This link carries a robot's forearm and its cables. Datum: shoulder axis, arm upright; y sideways from the robot's middle; bolt angles from the rear, upward.
- Shoulder reducer: 152 mm output, face y 101, twelve M10 on 116 mm from 15°.
- Elbow reducer, 670 mm higher: 118 mm output, face y 103, nine M10 on 84 mm from 20°.
- Elbow stop: seat y 119, radius 114 from the elbow; two M8 and an 8 mm dowel at 10°, 19° and 26° forward of straight down.
- Shoulder pads at y 107: for backward lean, face 87° back from vertical, radius 136; for forward lean, seat 72° back, radius 106, facing down, 16 mm thick. Contact at 77° back and 107° forward, 25 kN.
- Elbow housing sweeps up to y 116.
- Turret: face at y 96; its forward stop, radius 91 to 121 from the shoulder, rises to y 118.
- Zero setting, arm upright: a 6 mm pin into the turret, 25.1 mm forward of the shoulder axis and 107.5 mm below it; a 5 mm gauge into the elbow housing's slot, 12 mm behind the elbow axis.
- Both reducers are greased through the link, on their axes; an M5 screw takes its earth wire.
- Cable plugs need 44 mm openings.
- Peak torque: shoulder 2,320 Nm, elbow 1,030 Nm.
- Dust and splash; 400 a year.

Both reducers lie on the same side, so the link is one hollow beam beside them. I cast it in ductile iron: the core makes the cable way, and the open hubs hold the core. Both reducer seats are then milled in one clamping, which keeps the axes parallel.

The beam narrows to 130 mm at the waist and is about 86 mm deep with 7 mm walls. That section has a modulus of about 93 cm³, so 2,320 Nm gives 25 MPa. The inner face lies at y 120, 4 mm clear of the elbow housing.

Each output sits 3 mm deep in its pilot, and the M10 heads bear on a floor at y 125, reached through the hub. The hubs' outer rims are faced and tapped for covers that let the cables out. The window from the beam into the elbow hub is 50 by 44 mm, which the plugs need. Its inner side therefore lies at y 127, level with the inside of the beam's wall; a sill of 2 mm there leaves only 42 mm.

A lug above the shoulder hub meets the pad for backward lean, and a cast heel meets the one for forward lean. Under the lug, the beam's usual 7 mm wall is too weak: 25 kN acts 16 mm from the wall's middle, a couple of 400 Nm, which bends the wall, taken as a clamped plate round a stiff lug, to about 300 MPa. Common ductile iron yields at 250 MPa. So this wall is thickened inward to 14 mm, from flank to flank and from the hub to 180 mm above the shoulder axis, and slopes into the flanks. The force then acts 20 mm from the wall's middle, a couple of 500 Nm, but on twice the thickness that gives about 95 MPa. The window into the shoulder hub keeps 55 mm above the thicker wall.  The elbow stop gets a milled seat with its dowel hole.

The model, in build123d:

```python
"""Lower arm."""

import math
from collections import namedtuple
from functools import cache
from build123d import *

ARM_LENGTH = 670
STOCK = 2.5  # machining stock on the castings
DRAFT = 1
LEAD = 0.5  # lead-in chamfer
PITCH = {3: 0.5, 4: 0.7, 5: 0.8, 6: 1, 8: 1.25, 10: 1.5, 12: 1.75}
CLEAR = {3: 3.4, 4: 4.5, 5: 5.5, 6: 6.6, 8: 9, 10: 11, 12: 13.5, 16: 18}
DRILL_POINT = 140
DOWEL = {"Link dowel": (6, 12), "Stop dowel": (8, 20)}  # ISO 2338 m6, half in each piece
ZERO_SLOT = 5  # a gauge of this thickness drops into both slots of axis 3, 4 or 6 at its zero
RANGE = {1: (-160, 160), 2: (-105, 75), 3: (-80, 135), 4: (-180, 180), 5: (-108, 108), 6: (-360, 360)}
OVERRUN = {1: 1.5, 2: 2, 3: 2}  # degrees past the range at which a buffer is met, face to face
PAD = (28, 20, 16)
EAR_Y = 107
SHOULDER_STOP_ANGLE = 72
ARM_FACE, ARM_EDGE, ARM_WALL = 120, 10, 7
ARM_HUB_R, ARM_TOP_R, ARM_FLANK_R = 98, 78, 2500
ARM_BACK = ((192, -105), (208, 300), (202, 520), (150, 755))  # y and z along the outer face
ARM_BOLT_SEAT = 125
Hub = namedtuple("Hub", "z boss_r room_r cover_r cover_seat")
SHOULDER_HUB, ELBOW_HUB = Hub(0, 86, 72, 82, 199), Hub(ARM_LENGTH, 66, 54, 64, 181)  # covers
HUB_COVER_EDGE = 5
ARM_LUG, ARM_LUG_ARC, ARM_LUG_RISE = (123, 148), 10, 22
LUG_WALL, LUG_WALL_TOP, LUG_WALL_FLAT = 14, 180, 62  # the wall that carries the lug: thickness, height above axis 2, and where it starts to slope into the flanks
ELBOW_STOP_R = 112
ELBOW_STOP_ARC = (4, 41)
ELBOW_STOP_SCREWS = (10, 19)
ELBOW_STOP_DOWEL = 26
ELBOW_STOP_SEAT = ARM_FACE - 1
ARM_HEEL = ((78, 0), (119, 0, 2), (113, 22, 4), (70, 39))  # out from axis 2 and back from the face that meets the shoulder stop
HEEL_PIN, HEEL_BACK = (107, 11), 6  # a 6 mm pin goes through the heel into the turret at the zero of axis 2
ARM_MARK, ARM_PLUG = (12, 556), (42, 540)
DISC_BACK = 63
Reducer = namedtuple("Reducer", "flange_d flange pcd count screw body_d body out_d out out_pcd out_count out_screw bore")
REDUCER = {
    1: Reducer(250, (0, 22), 233, 14, 10, 208, (-14, 34), 184, (-14, 41), 144, 9, 12, 64),  # hollow cycloidal
    2: Reducer(204, (0, 22), 186, 16, 8, 168, (-20, 34), 152, (-20, 39), 116, 12, 10, 24),  # cycloidal
    3: Reducer(160, (0, 18), 146, 16, 6, 130, (-15, 35), 118, (-15, 40), 84, 9, 10, 24),  # cycloidal
    4: Reducer(147, (0, 11), 132, 12, 5, 115, (-32.5, 22), 97, (2, 25), 72, 12, 5, 45),  # hollow strain wave
    5: Reducer(93, (-8, 0), 82, 8, 4, 72, (-9, 25), 56, (12, 28), 44, 8, 4, 14),  # strain wave
    6: Reducer(79, (0, 10), 71, 8, 4, 62, (-3, 34), 46, (20, 37), 30, 6, 4, 18),  # strain wave
}
REDUCER_2_SEAT = 62
CARRIER_PILOT = 3
PLUG = {"Screw plug": (8, 1, 12, 8, 4), "Wrist plug": (16, 1.5, 21, 12, 8), "Hub plug": (12, 1.5, 17, 12, 6), "Belt plug": (24, 1.5, 29, 14, 12)}  # DIN 908: thread, pitch, collar, length, key


def at_y(y, way=1, x=0, z=0):
    return Plane((x, y, z), (1, 0, 0), (0, way, 0)).location


def at_z(z, way=1, x=0, y=0):
    return Plane((x, y, z), (1, 0, 0), (0, 0, way)).location


def polar(r, angle):
    return r * math.cos(math.radians(angle)), r * math.sin(math.radians(angle))


def circle_of(frame, pcd, count):
    """A bolt circle that straddles the frame's x axis."""
    return [frame * Pos(*polar(pcd / 2, (k + 0.5) * 360 / count)) for k in range(count)]


def lifted(places, z):
    return [place * Pos(0, 0, z) for place in places]


def within(frames, places):
    return [frame * place for frame in frames for place in places]


def about(angle, y):
    """Turned about axis 2 or 3: x points out at that angle, y the way it rises."""
    return at_y(y) * Rot(0, 0, angle - 90)


def output_circle(axis, frame):
    return circle_of(frame, REDUCER[axis].out_pcd, REDUCER[axis].out_count)


HERE, FLIP = Location(), Rot(180, 0, 0)
HUBS = (SHOULDER_HUB, ELBOW_HUB)
HEEL_FRAME = about(SHOULDER_STOP_ANGLE - RANGE[2][0] + OVERRUN[2], 0) * Pos(0, PAD[2])
ELBOW_STOP_FRAME = at_y(ELBOW_STOP_SEAT, -1, z=ARM_LENGTH) * Rot(0, 0, -90 - ELBOW_STOP_ARC[1])
*ELBOW_STOP_HOLES, ELBOW_STOP_PIN = (Pos(*polar(ELBOW_STOP_R + 2, ELBOW_STOP_ARC[1] - angle)) for angle in (*ELBOW_STOP_SCREWS, ELBOW_STOP_DOWEL))
HUB_PLUG_PLACES = [at_y(ARM_BOLT_SEAT, z=hub.z) for hub in HUBS]  # grease goes in here and leaves on the motor's side
ARM_EARTH_PLACE = at_y(ARM_BOLT_SEAT, 1, 0, -30)
ARM_PLUG_PLACE = at_y(ARM_FACE + 1, -1, *ARM_PLUG)
Holes = namedtuple("Holes", "places d depth kind pitch", defaults=("drilled", 0))
Recess = namedtuple("Recess", "places w h corner height lead", defaults=(2 * STOCK, 0))
Rebate = namedtuple("Rebate", "places w h corner height width")


def tapped(places, d, depth, pitch=None):
    return Holes(places, d, depth, "tapped", pitch or PITCH[d])


def clearance(places, screw, depth):
    return Holes(places, CLEAR[screw], depth + 1)


def dowel_hole(place, name, spare=0):
    """Reamed H7: the pin is pressed home in one piece, and has spare depth in the other."""
    d, length = DOWEL[name]
    return Holes([place], d, length / 2 + spare, "reamed")


def zero_slot(floor, length, height):
    return Recess([floor], length, ZERO_SLOT, ZERO_SLOT / 2, height)


def faced(places, d, height=2 * STOCK):
    return Recess(places, d, d, d / 2, height)


def bored(mouth, d, depth, lead=LEAD):
    return Recess(lifted([mouth], -depth), d, d, d / 2, depth, lead)


def drilled_size(holes):
    """The drill's diameter and the depth of its point."""
    d = {"tapped": round(holes.d - holes.pitch, 1), "reamed": holes.d - 0.2}.get(holes.kind, holes.d)
    run_out = {"tapped": 2 * holes.pitch, "reamed": 1}.get(holes.kind, 0)
    return d, holes.depth + run_out + d / 2 / math.tan(math.radians(DRILL_POINT / 2))


def outline(points, plane=Plane.XZ):
    """A closed outline through points; a third number rounds that corner."""
    with BuildSketch(plane, mode=Mode.PRIVATE) as sketch:
        with BuildLine():
            Polyline(*[p[:2] for p in points], close=True)
        make_face()
        for x, y, radius in [p for p in points if len(p) == 3]:
            fillet(sketch.vertices().sort_by_distance((x, y, 0))[0], radius)
    return sketch.sketch


def revolved(points, frame=HERE, mode=Mode.ADD):
    """Revolves the section (r, z) about the frame's z axis."""
    revolve(outline(points).moved(frame), Axis(frame), mode=mode)


def round_bar(d, z0, z1, frame=HERE, mode=Mode.ADD):
    with Locations(frame * Pos(0, 0, (z0 + z1) / 2)):
        Cylinder(d / 2, abs(z1 - z0), mode=mode)


def rounded_block(frame, w, h, corner, height, edge=0, draft=0, mode=Mode.ADD):
    """A block that stands on the frame, with round corners and a rounded top edge."""
    with BuildPart(mode=Mode.PRIVATE) as block:
        with BuildSketch():
            if corner == w / 2:
                Circle(corner)
            elif corner == h / 2:
                SlotOverall(w, h)
            else:
                RectangleRounded(w, h, corner)
        extrude(amount=height, taper=draft)
        if edge:
            fillet(block.edges().group_by(Axis.Z)[-1], edge)
    add(block.part.moved(frame), mode=mode)


def cutter(feature):
    """The metal that one machined feature takes away."""
    with BuildPart(mode=Mode.PRIVATE) as cut:
        if isinstance(feature, Rebate):
            w, h, corner, height, width = feature[1:]
            rounded_block(HERE, w + 2 * width, h + 2 * width, corner + width, height + STOCK)
            rounded_block(HERE, w, h, corner, height + STOCK, mode=Mode.SUBTRACT)
        elif isinstance(feature, Recess) and feature.w > 2 * feature.corner:
            rounded_block(HERE, *feature[1:5])
        elif isinstance(feature, Recess):
            r, top, lead = feature.corner, feature.height, feature.lead
            revolved([(0, 0), (r, 0), *([(r, top - lead)] if lead else []), (r + lead, top), (0, top)])
        elif feature.kind == "flat":
            round_bar(feature.d, -feature.depth, 1)
        elif feature.kind == "sunk":
            revolved([(0, 1), (feature.d / 2 + 1, 1), (0, -feature.d / 2)])
        else:
            (d, tip), r = drilled_size(feature), feature.d / 2
            pilot = [(d / 2, -feature.depth), (d / 2, d / 2 / math.tan(math.radians(DRILL_POINT / 2)) - tip)] if d < feature.d else []
            revolved([(0, 1), (r, 1), (r, -feature.depth), *pilot, (0, -tip)])
    return cut.part


def machine(features):
    """Cuts the listed features into the part that is being built, one after the other."""
    for feature in features.values():
        tool = cutter(feature)
        with Locations(*feature.places):
            add(tool, mode=Mode.SUBTRACT)


def blend(part, radius, keep=lambda edge: True):
    """Fillets the inside corners that the last feature made with the rest of the casting."""
    fillet([edge for edge in part.edges(Select.NEW) if keep(edge)], radius)


HUB_FACES = (REDUCER_2_SEAT + REDUCER[2].out[1] - CARRIER_PILOT, DISC_BACK + REDUCER[3].out[1] - CARRIER_PILOT)


def hub_cover_holes(hub, frame=HERE):
    return circle_of(frame, 2 * (hub.cover_r - HUB_COVER_EDGE), 6)


def hub_features(name, axis, hub, face):
    inner, outer = at_y(face, -1, z=hub.z), at_y(hub.cover_seat, z=hub.z)
    return {
        f"{name} face": faced([inner], 2 * hub.boss_r + 6),
        f"{name} pilot": bored(inner, REDUCER[axis].out_d, CARRIER_PILOT),
        f"{name} bolts": clearance(output_circle(axis, inner), REDUCER[axis].out_screw, ARM_BOLT_SEAT + STOCK - face),
        f"{name} bolt seat": faced([at_y(ARM_BOLT_SEAT, z=hub.z)], 2 * hub.room_r - 5),
        f"{name} cover seat": faced([outer], 2 * hub.cover_r + 3, 16),
        f"{name} cover screws": tapped(hub_cover_holes(hub, outer), 4, 9),
    }


STOP_SEAT = ELBOW_STOP_FRAME * Rot(0, 0, ELBOW_STOP_ARC[1] - (ELBOW_STOP_SCREWS[0] + ELBOW_STOP_DOWEL) / 2) * Pos(ELBOW_STOP_R + 1, 0) * Rot(0, 0, 90)
ARM_FEATURES = {
    **hub_features("shoulder", 2, SHOULDER_HUB, HUB_FACES[0]),
    **hub_features("elbow", 3, ELBOW_HUB, HUB_FACES[1]),
    "stop seat": Recess([STOP_SEAT], 58, 32, 8),
    "stop screws": tapped(within([ELBOW_STOP_FRAME], ELBOW_STOP_HOLES), 8, 14),
    "stop dowel": dowel_hole(ELBOW_STOP_FRAME * ELBOW_STOP_PIN, "Stop dowel"),
    "zero slot": zero_slot(at_y(ARM_FACE + 3, -1, *ARM_MARK) * Rot(0, 0, 90), 18, 3),
    "zero pin hole": Holes([HEEL_FRAME * at_z(ARM_FACE - ARM_LUG_RISE, -1, *HEEL_PIN)], 6, ARM_LUG_RISE + ARM_EDGE + HEEL_BACK + 1, "reamed"),
    "grease plugs": tapped(HUB_PLUG_PLACES, PLUG["Hub plug"][0], 15, PLUG["Hub plug"][1]),
    "grease ways": clearance([at_y(face, -1, z=hub.z) for hub, face in zip(HUBS, HUB_FACES)], 8, ARM_BOLT_SEAT - HUB_FACES[0]),
    "earth screw": tapped([ARM_EARTH_PLACE], 5, 10),
    "vent plug seat": faced([ARM_PLUG_PLACE], 14),
    "vent plug": tapped([ARM_PLUG_PLACE], 8, 10, 1),  # closes the core's vent
}


def arm_body(inset):
    """The waisted beam between the two hubs, or the room inside it."""
    low, high = ARM_FLANK_R + ARM_HUB_R, ARM_FLANK_R + ARM_TOP_R
    waist_z = (low**2 - high**2 + ARM_LENGTH**2) / (2 * ARM_LENGTH)
    centre = Vector(math.sqrt(low**2 - waist_z**2), -waist_z)
    top = Vector(0, -ARM_LENGTH)
    a, b = centre.normalized() * (ARM_HUB_R - inset), top + (centre - top).normalized() * (ARM_TOP_R - inset)
    back = [(y - inset, z) for y, z in ARM_BACK]
    with BuildPart(mode=Mode.PRIVATE) as beam:
        with BuildSketch(Plane(at_y(ARM_FACE + inset))):
            with BuildLine():
                flank = ThreePointArc(a, centre - Vector(ARM_FLANK_R + inset, 0), b)
                mirror(flank, Plane.YZ)
                ThreePointArc(a, (0, ARM_HUB_R - inset), (-a.X, a.Y))
                ThreePointArc(b, (0, inset - ARM_LENGTH - ARM_TOP_R), (-b.X, b.Y))
            make_face()
        extrude(amount=100, dir=(0, 1, 0))
        draft(beam.faces().filter_by(GeomType.CYLINDER), Plane(at_y(ARM_FACE + ARM_EDGE)), DRAFT)
        with BuildSketch(Plane.YZ):
            with BuildLine():
                crown = ThreePointArc(*back[:3])
                TangentArc(*back[2:], tangent=crown % 1)
                Polyline(back[3], (0, back[3][1]), (0, back[0][1]), back[0])
            make_face()
        extrude(amount=ARM_HUB_R + 5, both=True, mode=Mode.INTERSECT)
        fillet([edge for edge in beam.edges() if abs((edge % 0.5).Y) < 0.9 and abs((edge % 0.5).X) < 0.999 or edge.geom_type != GeomType.LINE], ARM_EDGE - inset / 2)
    return beam.part


@cache
def arm_casting():
    with BuildPart() as room:  # the cable way
        add(arm_body(ARM_WALL))
        for hub, way in zip(HUBS, (1, -1)):
            round_bar(2 * hub.cover_r + 6, 0, 300, at_y(0, z=hub.z), Mode.SUBTRACT)
            split(bisect_by=Plane.XY.offset(hub.z + way * hub.room_r * 0.8), keep=Keep.TOP if way > 0 else Keep.BOTTOM)
            y0, y1 = ARM_FACE + ARM_WALL, hub.cover_seat - 10  # leaves the cable plugs 44 mm at the elbow
            rounded_block(at_z(hub.z, way, 0, (y0 + y1) / 2), 50, y1 - y0, 10, hub.cover_r + 10)
        rounded_block(STOP_SEAT * FLIP, 60, 28, 8, 22, mode=Mode.SUBTRACT)
        inside, rise = ARM_FACE + LUG_WALL, ARM_HUB_R - LUG_WALL_FLAT  # the thicker wall under the stop lug of axis 2
        lug_wall = [(-ARM_HUB_R, ARM_FACE), (ARM_HUB_R, ARM_FACE), (ARM_HUB_R, inside + rise), (LUG_WALL_FLAT, inside, 10), (-LUG_WALL_FLAT, inside, 10), (-ARM_HUB_R, inside + rise)]
        extrude(outline(lug_wall, Plane.XY), LUG_WALL_TOP, dir=(0, 0, 1), mode=Mode.SUBTRACT)
    with BuildPart() as arm:
        add(arm_body(0))
        for hub, face in zip(HUBS, HUB_FACES):
            axis = at_y(0, z=hub.z)
            revolved([(0, face - STOCK), (hub.boss_r, face - STOCK), (hub.boss_r + 0.5, ARM_FACE - 5, 6), (hub.boss_r + 9, ARM_FACE + 5), (0, ARM_FACE + 5)], axis)
            revolved([(0, ARM_FACE + 20), (hub.cover_r + 1, ARM_FACE + 20), (hub.cover_r, hub.cover_seat + STOCK), (0, hub.cover_seat + STOCK)], axis)
            revolved([(0, ARM_BOLT_SEAT + STOCK), (hub.room_r - 1.5, ARM_BOLT_SEAT + STOCK), (hub.room_r, 215), (0, 215)], axis, Mode.SUBTRACT)
        with BuildPart() as lug:  # stop lug of axis 2
            with BuildSketch(Plane(at_y(ARM_FACE + 1, -1))):
                Circle(ARM_LUG[1])
                Circle(ARM_LUG[0], mode=Mode.SUBTRACT)
                Polygon((0, 0), *(polar(2 * ARM_LUG[1], 90 + side * ARM_LUG_ARC) for side in (-1, 1)), align=None, mode=Mode.INTERSECT)
            extrude(amount=ARM_LUG_RISE + 1)
            draft(lug.faces().filter_by(Plane.XZ, reverse=True), Plane(at_y(EAR_Y, -1)), DRAFT)
            fillet([edge for edge in lug.edges() if edge.center().Y < ARM_FACE], 2)
        blend(arm, 3)
        rounded_block(STOP_SEAT * Pos(0, 0, -2), 48, 22, 6, 4, draft=5 * DRAFT)
        heel = outline(ARM_HEEL, Plane(HEEL_FRAME).offset(ARM_FACE + ARM_EDGE))
        for height in (-ARM_EDGE - ARM_LUG_RISE, HEEL_BACK):
            extrude(heel, height, taper=DRAFT)
        add(room.part, mode=Mode.SUBTRACT)
    return arm.part


with BuildPart() as arm:
    add(arm_casting())
    machine(ARM_FEATURES)

result = arm.part
```
